- Takes the load current of a plug-in timer from its line pin to a soldered wire: 8.7 A, continuously.
- Datum: the pin's axis, with Z = 0 on the pin's shoulder and Y pointing up the case.
- The pin ends in a 2.3 mm tail, which is riveted over this part by a punch from the front. The finished head is 3.6 mm across.
- The wire is 1.25 mm² copper. It comes in along Y at Z 5.5, and is hooked in place before soldering.
- A plastic barrier stands 3.0 mm below the axis, and another 4.7 mm to one side, from Y 6.2 up.
- Dry indoor air; 500,000 a year.

An angle of 0.7 mm brass does the job: a foot under the rivet and an upright for the wire. Brass carries the current well, solders easily and can be stamped and bent in one progressive tool.

The strip is 5 mm wide. Its weakest section is beside the 2.4 mm eye, (5 - 2.4) x 0.7 = 1.8 mm², which gives 4.8 A/mm² at 8.7 A. The foot runs 2.7 mm behind the axis, which leaves 1.5 mm of brass behind the eye and stays clear of the barrier.

The upright stands 6 mm from the axis, so there is 3.8 mm between it and the rivet's head for the punch. It is 8 mm high, with a 1.6 mm hole at Z 5.5 where the wire hooks through before soldering. The inside bend radius is 0.7 mm, one thickness.

CAD program (CadQuery, mm):

```python
"""Line tag, drawn with X pointing up the case, where the brief has Y; the origin is the brief's."""

import cadquery as cq

SMALL_HOLE = 2.4
STRIP = 0.7
BEND = 0.7
SOLDER_HOLE = 1.6
TAG_WIDTH, TAG_PATH = 5, [(-2.7, STRIP / 2), (6, STRIP / 2), (6, 8)]


def bent_strip(plane, path, width):
    """A strip bent along a middle line."""
    (x_start, y_mid), (x_mid, _), (_, y_end) = path
    bottom, top = y_mid - STRIP / 2, y_mid + STRIP / 2
    inner, outer = x_mid - STRIP / 2, x_mid + STRIP / 2
    outer_bend = BEND + STRIP
    return (
        cq.Workplane(plane)
        .moveTo(x_start, bottom)
        .lineTo(outer - outer_bend, bottom)
        .tangentArcPoint((outer_bend, outer_bend))
        .lineTo(outer, y_end)
        .lineTo(inner, y_end)
        .lineTo(inner, top + BEND)
        .tangentArcPoint((-BEND, -BEND))
        .lineTo(x_start, top)
        .close()
        .extrude(width / 2, both=True)
    )


small_hole = cq.Workplane("XY").circle(SMALL_HOLE / 2).extrude(2 * STRIP, both=True)
solder_hole = (
    cq.Workplane("YZ", origin=(TAG_PATH[2][0], 0, TAG_PATH[2][1] - 2.5))
    .circle(SOLDER_HOLE / 2)
    .extrude(1, both=True)
)

tag = bent_strip("XZ", TAG_PATH, TAG_WIDTH).cut(small_hole).cut(solder_hole)

result = tag
```
